- A permanent magnet brake pulls a flat steel armature onto two ring-shaped poles. This part is the inner one. Heights run from the pole face.
- It slides over a fixed boss of 40.88 mm.
- Magnet: ring 55 × 44 × 1, magnetised along the axis, starting at 4.4; this pole takes its flux.
- Outer pole: a cup with a 57.6 mm bore round everything, its face level with this one within 0.01.
- About 0.24 mWb must flow from the magnet to the armature.
- A coil of 525 turns at 0.25 A releases the brake by turning that flux directly across to the outer pole. It needs a space of about 6.9 × 2.8 mm between the poles, open toward the armature.
- Dry; one per brake, 2,000 brakes a year.

Flux sets the wall. Mild steel carries about 1.5 T before it saturates, so 0.24 mWb needs 160 mm². On a 41 mm bore that is a wall of 1.2 mm, and it leaves the coil its 6.9 mm.

At the magnet's end the wall turns out into a flange, also 1.2 mm thick, which gathers flux from the whole magnet. The flange is 57.2 mm across, so a gap of 0.2 mm remains to the outer pole. This is the way round for the flux when the coil is on. The coil's 131 ampere-turns can drive at most 0.8 T across 0.2 mm, and half of that across 0.4.

The part is 4.3 mm high, with 0.1 mm left for glue under the magnet. It is turned from S235 and zinc-coated, except on the pole face. That face is ground together with the outer pole's after bonding, because two separately ground faces would not lie level within 0.01.

The part in build123d (millimetres):

```python
"""Brake inner pole."""

from build123d import *

EDGE = 0.3  # edge break and lead-in
Z_WEB = 28
REAR_BOSS_D = 41
BRAKE_D, BRAKE_H, BRAKE_BACK, POLE_W = 60, 6.8, 1.4, 1.2
BRAKE_MAGNET_T = 1
POLE_FLANGE_T = 1.2
BYPASS_GAP = 0.2
POLE_BOND = 0.1  # glue line between the magnet and the inner pole
Z_POLE = Z_WEB - BRAKE_H
Z_BRAKE_MAGNET = Z_WEB - BRAKE_BACK - BRAKE_MAGNET_T
Z_INNER_POLE_TOP = Z_BRAKE_MAGNET - POLE_BOND


def half_section(outside, inside):
    """Sketch of a turned piece. Both lists rise, as (diameter, z); a third number chamfers that corner, or rounds it if negative."""
    corners = outside + inside[::-1]
    with BuildSketch(Plane.XZ) as sketch:
        with BuildLine():
            Polyline(*[(c[0] / 2, c[1]) for c in corners], close=True)
        make_face()
        for d, z, size in (c for c in corners if len(c) == 3):
            corner = sketch.vertices().sort_by_distance((d / 2, z, 0))[0]
            chamfer(corner, size) if size > 0 else fillet(corner, -size)
    return sketch.sketch


def inner_pole_section():
    top, flange, wall = Z_INNER_POLE_TOP - Z_POLE, BRAKE_D - 2 * POLE_W - 2 * BYPASS_GAP, REAR_BOSS_D + 2 * POLE_W
    outside = [(wall, 0, 0.2), (wall, top - POLE_FLANGE_T), (flange, top - POLE_FLANGE_T), (flange, top)]
    return outside, [(REAR_BOSS_D, 0), (REAR_BOSS_D, top, EDGE)]


with BuildPart() as pole:
    revolve(half_section(*inner_pole_section()), Axis.Z)

result = pole.part
```
